- Carries the switches, sockets, sensors and fan at the back of a delivery robot. They must stay in place and wired when the tail cover is off.
- Datum: centre line x = 0, axle y = 0, floor z = 0.
- Stands on the chassis top, z 99, over M5 nuts at (±125, 253). Screw tips rise through the chassis at x ±85 and ±105, y 252.
- The cover's flat inner face lies at y 272.3, out to x ±190 and up to z 230. Its four M4 screws sit at x ±135, z 122 and 190.
- Units (x, z): fan 60 mm square, screws 50 apart, at (0, 155); M19 switch (−90, 155); M16 socket (90, 155); M18 sonars (±165, 155); M12 breaker (−58, 182); M12 receivers (±55, 122).
- A hand may push a unit with 100 N.
- 300 a year.

All the units want one flat wall at y 272.3, and the chassis offers a flat foot. An L of 3 mm aluminium, laser-cut and bent once, gives both. It is 368 mm wide, which takes in both sonars, and 200 mm above the floor at its top.

A push of 100 N on the breaker, at z 182, acts 82 mm above the foot: 8.2 N m. If only 40 mm of foot at each of the two screws takes it, less the 5.5 mm hole, that is about 77 MPa.

The wall lies directly against the cover, so nothing may stand proud where the cover has no opening. The fan's screws are therefore countersunk, and the cover's screws go into clinch nuts on the inner side. Each threaded unit gets a round hole 0.2 mm over its thread. The fan has a 57 mm opening. Four small holes in the foot clear the screw tips, so the foot sits flat.

The part in build123d (millimetres):

```python
"""Tail bracket."""

import math
from build123d import *

PLATE = 3.04  # chassis, deck, shelves, roofs, brackets
PLATE_BEND = 4
SKIN = 2.7  # formed covers, from 3 mm sheet; the deeper tail cover from 3.5
M3_CLEAR, M4_CLEAR, M5_CLEAR = 3.4, 4.5, 5.5
M3_SINK = 6.8  # ISO 10642
M4_CLINCH = 5.4
TAIL_Y = 275
CHASSIS_Z = 96  # the castors' height
CHASSIS_TOP = CHASSIS_Z + PLATE
GATE_SCREW_X = 95
CLEAT = 14.287
CLEAT_HOLES = 20
TAIL_SCREWS = [(135, 122), (135, 190)]
TAIL_FOOT_Y, TAIL_FOOT_X = 253, 125
FAN_Z = 155
FAN_HOLES = 50
SWITCH_AT = (-90, 155)
SOCKET_AT = (90, 155)
ISOLATOR_AT = (-58, 182)
SONAR_AT = (165, 155)
BEACON_AT = (55, 122)
DOCK = (90, 12.7, 50.8)
GATE_Y = TAIL_Y - DOCK[1]
X, Y, Z = Vector(1, 0, 0), Vector(0, 1, 0), Vector(0, 0, 1)
CUT = Mode.SUBTRACT
FAR = 1200
ALL = (-FAR, FAR)


def about(half, middle=0):
    return middle - half, middle + half


def pair(*points):
    """Each point on the right, then on the left."""
    return [(side * x, *rest) for side in (1, -1) for x, *rest in points]


def grid(dx, dy, at=(0, 0)):
    return [(at[0] + i * dx / 2, at[1] + j * dy / 2) for i in (-1, 1) for j in (-1, 1)]


def outline(corners, inset=0):
    """A face through corners (u, v, radius)."""
    with BuildSketch() as sketch:
        with BuildLine():
            Polyline([c[:2] for c in corners], close=True)
        make_face()
        for u, v, radius in corners:
            if radius:
                fillet(sketch.vertices().sort_by_distance((u, v, 0))[0], radius)
        if inset:
            offset(amount=-inset, kind=Kind.INTERSECTION)
    return sketch.face()


def prism(face, axis, span, mode=Mode.ADD, taper=0):
    """Extrudes a face drawn in (y, z), (x, z) or (x, y) along "x", "y" or "z"."""
    plane, way = {"x": (Plane.YZ, X), "y": (Plane.XZ, Y), "z": (Plane.XY, Z)}[axis]
    placed, way = Pos(way * span[0]) * (plane * face), way * math.copysign(1, span[1] - span[0])
    extrude(placed if placed.normal_at().dot(way) > 0 else -placed, abs(span[1] - span[0]), taper=taper, mode=mode)


def rod(d, span, at=((0, 0),), axis="z", mode=Mode.ADD):
    """Cylinders along an axis, at points in the other two coordinates."""
    mid = sum(span) / 2
    places = {"x": lambda u, v: Pos(mid, u, v) * Rot(0, 90, 0), "y": lambda u, v: Pos(u, mid, v) * Rot(90, 0, 0), "z": lambda u, v: Pos(u, v, mid)}
    with Locations(*[places[axis](u, v) for u, v in at]):
        Cylinder(d / 2, abs(span[1] - span[0]), mode=mode)


def holes(d, at=((0, 0),), span=ALL, axis="z"):
    rod(d, span, at, axis, CUT)


def folded(line, t, radius):
    """The section of a bent sheet, from its middle line."""
    points = [Vector(p) for p in line]
    ways = [(b - a).normalized() for a, b in zip(points, points[1:])]
    sides = {1: [], -1: []}
    for k, p in enumerate(points):
        near = ways[max(k - 1, 0):k + 1]
        turn = round(near[0].cross(near[-1]).Z)
        mitre = Z.cross(near[0] + near[-1]) / (1 + near[0].dot(near[-1]))
        for side, corners in sides.items():
            q = p + mitre * (side * t / 2)
            corners.append((q.X, q.Y, abs(turn) * (radius if turn == side else radius + t)))
    return outline(sides[1] + sides[-1][::-1])


def along_x(at, pitch):
    return [(at[0] - pitch / 2, at[1]), (at[0] + pitch / 2, at[1])]


BRACKET_FEET = pair((TAIL_FOOT_X, TAIL_FOOT_Y))
GATE_CLEATS = pair((GATE_SCREW_X, GATE_Y - PLATE - CLEAT / 2))
GATE_CLEAT_SCREWS = [p for at in GATE_CLEATS for p in along_x(at, CLEAT_HOLES)]
FAN_SCREWS = grid(FAN_HOLES, FAN_HOLES, (0, FAN_Z))


def countersinks(spots):
    """For ISO 10642 M3."""
    with Locations(*spots):
        CounterSinkHole(M3_CLEAR / 2, M3_SINK / 2, PLATE + 1, 90)


def rearward(points, y):
    return [Pos(x, y, z) * Rot(-90, 0, 0) for x, z in points]


BRACKET_Y = TAIL_Y - SKIN

wall, foot = TAIL_Y - SKIN - PLATE / 2, CHASSIS_TOP + PLATE / 2
with BuildPart() as bracket:
    prism(folded([(TAIL_FOOT_Y - 10, foot), (wall, foot), (wall, 200)], PLATE, PLATE_BEND), "x", about(SONAR_AT[0] + 19))
    holes(M5_CLEAR, BRACKET_FEET)
    holes(M4_CLEAR, GATE_CLEAT_SCREWS)  # over the screws' tips
    holes(M4_CLINCH, pair(*TAIL_SCREWS), axis="y")
    countersinks(rearward(FAN_SCREWS, BRACKET_Y))
    for d, at in {57: [(0, FAN_Z)], 19.2: [SWITCH_AT], 16.2: [SOCKET_AT], 18.2: pair(SONAR_AT), 12.2: [ISOLATOR_AT, *pair(BEACON_AT)]}.items():
        holes(d, at, axis="y")

result = bracket.part
```
